Please design the middle section of a 200 W servo motor. It holds the stator and joins two end shields. Datum: front end face and shaft axis; z runs rearward, y up.

- Shields close it at z = 0 and z = 46. Each has a 54.97 mm spigot, 3.5 long, with an O-ring for a 55 bore.
- The steel stator, 54.00 across, enters from the front and lies from z = 8 to 36. It reacts 1.91 N m and heats the housing to about 100 °C.
- Bare 310 V pins reach radius 24.9 from z = 40.2 to 42.3. Stay 2.5 away.
- M3 tie screws pass at (26, 15.6) and its three quarter turns.
- M5 mounting screws stand at 45° on a 70 circle, with 10 mm washers.
- A cable outlet sits on top at y = 29.8: M2 screws at x = ±6.5, z = 36.5; a 5 mm wire way at z = 39.5.
- A 2 mm earthing pin enters the rear face 4 deep at (27.7, 10.8).

Stay within 60 mm square. 20,000 a year.

Nearly everything here runs parallel to the axis, so I extrude the section in 6063-T6, saw it, and machine only the fits.

The section is a cross 59.6 mm wide with 38.4 mm lobes. Its hollow corners keep 5.5 mm from the M5 screws' axes, and a washer needs 5. The 3.4 mm tie-screw channels come with the profile, as do four more at the mirrored places.

The extruded bore is 52.4 mm. From the front I turn it to 53.92 for the stator, up to a shoulder at z = 36. The 0.08 mm shrink fit loses about 0.05 at 100 °C and still grips. From the rear I bore 55 mm down to z = 37.5, which seats the shield and keeps 2.6 mm from the pins.

The band left between the two bores is 1.5 mm long. The M2 screws cross it, where the wall is thickest, about 4.4 mm. The tightest wall is 0.8 mm, between a tie channel and the flared mouth of a shield seat.

The part in build123d (millimetres):

```python
"""Housing."""

import math
from build123d import *

X_HOUSING = 14.5
X_REAR_SHIELD = 60.5
X_POWER_OUTLET = 45.5
X_STACK = 22.5
X_BOARD_ROOM = 52  # from here the housing is bored out, 2.5 clear of the live pins
BODY = 59.6
LOBE = 38.4
NOTCH_R = 5.5
EDGE_R = 1.2
CORNER_SCREW = (26, 15.6)
TIE_HOLE = 3.4
BOND_PLACE, BOND_PIN, BOND_HOLE_H = (27.7, 10.8), (2, 8, 0.4), 4.5  # a spring pin (diameter, length, wall) clocks the rear shield and earths the housing
SEAT_D = 55
SEAT_L = 3.8
LAMINATION_T, LAMINATIONS = 0.5, 56
STACK = LAMINATION_T * LAMINATIONS
STATOR_SEAT_D = 53.92
HOUSING_BORE = 52.4
RELIEF_W, RELIEF_H = 1.1, 0.2
POWER_OUTLET = (13, 10.8, 6, 5.5, 8.5)
OUTLET_SCREW_Y = 6.5
WIRE_HOLE = 5
OUTLET_SCREW = (2, 10, 3.8, 2, 1.5)


def pinwheel(x, y):
    return [(x, y), (-y, x), (-x, -y), (y, -x)]


def lean(height, angle):
    return height * math.tan(math.radians(angle))


TIE_PLACES = pinwheel(*CORNER_SCREW)
COVER_PLACES = pinwheel(-CORNER_SCREW[0], CORNER_SCREW[1])


def cross(size, lobe, notch_r, edge_r, z=0):
    """The four-lobed section of the body."""
    with BuildSketch(Plane.XY.offset(z)) as section:
        Rectangle(size, lobe)
        Rectangle(lobe, size)
        fillet([v for v in section.vertices() if max(abs(v.X), abs(v.Y)) < size / 2 - 1], notch_r)
        fillet([v for v in section.vertices() if max(abs(v.X), abs(v.Y)) > size / 2 - 0.01], edge_r)
    return section.sketch


def turned(*points, rounded=0):
    """A half section (radius, z), to be revolved about z; a core's corners between its two ends may be rounded."""
    with BuildSketch(Plane.XZ) as section:
        with BuildLine():
            Polyline(*points, close=True)
        make_face()
        if rounded:
            fillet([v for row in section.vertices().group_by(Axis.Y)[1:-1] for v in row], rounded)
    return section.sketch


def discs(places, d, z):
    with BuildSketch(Plane.XY.offset(z)) as section:
        with Locations(*places):
            Circle(d / 2)
    return section.sketch


def drilled_hole(d, depth):
    """A blind hole that goes down from z = 0, with the drill's point."""
    with BuildPart() as hole:
        revolve(turned((0, 0), (d / 2, 0), (d / 2, -depth), (0, -depth - lean(d / 2, 31))), Axis.Z)
    return hole.part


HOUSING_L = X_REAR_SHIELD - X_HOUSING
SHOULDER = X_STACK + STACK - X_HOUSING
POWER_SCREW_AT, POWER_HOLE_AT = (X_POWER_OUTLET + v - X_HOUSING for v in POWER_OUTLET[3:5])
REAR_BORE_L = X_REAR_SHIELD - X_BOARD_ROOM


def housing_section():
    """The extruded profile: the cross, its bore and eight screw channels."""
    with BuildSketch() as section:
        add(cross(BODY, LOBE, NOTCH_R, EDGE_R))
        Circle(HOUSING_BORE / 2, mode=Mode.SUBTRACT)
        with Locations(*TIE_PLACES, *COVER_PLACES):
            Circle(TIE_HOLE / 2, mode=Mode.SUBTRACT)
    return section.sketch


def housing_seat(end, way, depth=SEAT_L):
    """Outline of the seat for a shield, with the lead-in for its O-ring."""
    return [(SEAT_D / 2 + 0.3, end), (SEAT_D / 2, end + way * 0.8), (SEAT_D / 2, end + way * depth)]


def stator_seat():
    r = STATOR_SEAT_D / 2
    return [(r + 0.2, SEAT_L), (r, SEAT_L + 0.6), (r, SHOULDER)]


with BuildPart() as housing:
    extrude(housing_section(), amount=HOUSING_L)
    revolve(turned((0, 0), *housing_seat(0, 1), *stator_seat(), (0, SHOULDER)), Axis.Z, mode=Mode.SUBTRACT)
    revolve(turned((0, HOUSING_L), *housing_seat(HOUSING_L, -1, REAR_BORE_L), (0, HOUSING_L - REAR_BORE_L)), Axis.Z, mode=Mode.SUBTRACT)
    extrude(discs([(0, 0)], STATOR_SEAT_D + 2 * RELIEF_H, SHOULDER), amount=-RELIEF_W, mode=Mode.SUBTRACT)
    with BuildSketch(Plane.XZ.offset(-BODY / 2)):
        with Locations((0, POWER_HOLE_AT)):
            Circle(WIRE_HOLE / 2)
        with Locations((-OUTLET_SCREW_Y, POWER_SCREW_AT), (OUTLET_SCREW_Y, POWER_SCREW_AT)):
            Circle(OUTLET_SCREW[0] / 2)
    extrude(amount=BODY / 4, mode=Mode.SUBTRACT)
    with Locations((*BOND_PLACE, HOUSING_L)):
        add(drilled_hole(BOND_PIN[0], BOND_HOLE_H), mode=Mode.SUBTRACT)

result = housing.part
```
